Upright partitions separate the drive bays of a server, five in each, so 15,000 a year. Datum: chassis front (y) and underside (z), in mm.

- Trays 71.2 wide stand side by side at a pitch of 72.75, with a partition between them.
- Floor from z = 0 to 1.2, deck from z = 44 to 45. Both have 3.3 holes at y = 20 and 105, countersunk to 5.6 on their far faces, which must stay flush.
- Two shelves, 0.8 thick, undersides at z = 18.9 and 37.4, cross the partition. They are slit from y = 30 to the rear.
- A circuit board bears on the rear edge at y = 124.
- Each drive tray has a lever. Its heel pushes on the front edge, which must lie at y = 4. Its toe reaches right through the partition and needs y = 5.8 to 13, at z = 2.5 to 7.8 and 21.0 to 26.3. Either force is up to 43 N.

At 15,000 a year a flat part pays for a die, so this one is pierced and blanked from 1.2 mm galvanised steel, which leaves each tray 0.35 mm of play, then tumbled to take off the burrs.

Two lugs, 3 mm wide, stand on the top edge and two on the bottom edge. They pass through floor and deck and are staked to 5.4 mm in the countersinks, so nothing stands proud and no screws or flanges take room from the bays.

The shelves are slit behind y = 30, so the partition is notched ahead of it. The two slide into each other like the dividers of a box. Each notch is 1.0 high for the 0.8 shelf.

The toe slots leave a strip 1.8 mm deep behind the front edge. Taken as a simply supported beam of 5.3 mm, it sees 43 × 5.3 / 4 / (1.2 × 1.8² / 6) = 88 MPa.

CAD program (CadQuery, mm):

```python
"""Drive divider, drawn with its lugs staked; the die's blank has them straight, as with staked = False."""

import cadquery as cq

BASE_T, SHEET, THIN = 1.2, 1.0, 0.8
WALL_FRONT = 3
TENON_W = 3
TENON_HEAD = (5.4, 0.65)
ROW_PITCH = 18.5
MOUTH = WALL_FRONT
CAGE_REAR = 124
ROW_Z = [BASE_T + 0.1 + row * ROW_PITCH for row in range(2)]
SHELF_Z = [BASE_T + ROW_PITCH * (row + 1) - THIN for row in range(2)]
DIVIDER_T = 1.2
CAGE_LAP = 30
DIVIDER_TABS = (20, 105)
LEVER_Z = 1.7
TOE_Y = 5.9
TOE_T = 4
HEEL_SEAT = MOUTH + 1
TOE_SLOT_Y, TOE_SLOT_Z = (TOE_Y - 0.1, 13), (LEVER_Z - 0.5, LEVER_Z + TOE_T + 0.8)
DECK_Z = 45


def slab(x, y, z):
    """A box between limits; a single number stands for minus to plus."""
    return (
        cq.Workplane("YZ")
        .moveTo(y[0], z[0])
        .rect(y[1] - y[0], z[1] - z[0], centered=False)
        .extrude(x, both=True)
    )


def tenons(body, places, root, face, t, staked):
    """Lugs on a divider's edge, which pass a sheet and are spread flush with its far face."""
    half, (head, deep), way = TENON_W / 2, TENON_HEAD, 1 if face > root else -1
    side = [(half, face - way * deep), (head / 2, face)] if staked else [(half, face + way * deep * (head - TENON_W) / (2 * TENON_W))]
    for y in places:
        points = [(y - half, root), (y + half, root), *[(y + a, z) for a, z in side], *[(y - a, z) for a, z in side[::-1]]]
        body = body.union(cq.Workplane("YZ").polyline(points).close().extrude(t / 2, both=True))
    return body


staked = True

divider = slab(DIVIDER_T / 2, (HEEL_SEAT, CAGE_REAR), (BASE_T, DECK_Z - SHEET))
divider = tenons(divider, DIVIDER_TABS, BASE_T, 0, DIVIDER_T, staked)
divider = tenons(divider, DIVIDER_TABS, DECK_Z - SHEET, DECK_Z, DIVIDER_T, staked)
for z in SHELF_Z:
    divider = divider.cut(slab(SHEET, (MOUTH, CAGE_LAP), (z - 0.1, z + THIN + 0.1)))
for row in ROW_Z:
    divider = divider.cut(slab(SHEET, TOE_SLOT_Y, tuple(row + z for z in TOE_SLOT_Z)))

result = divider
```
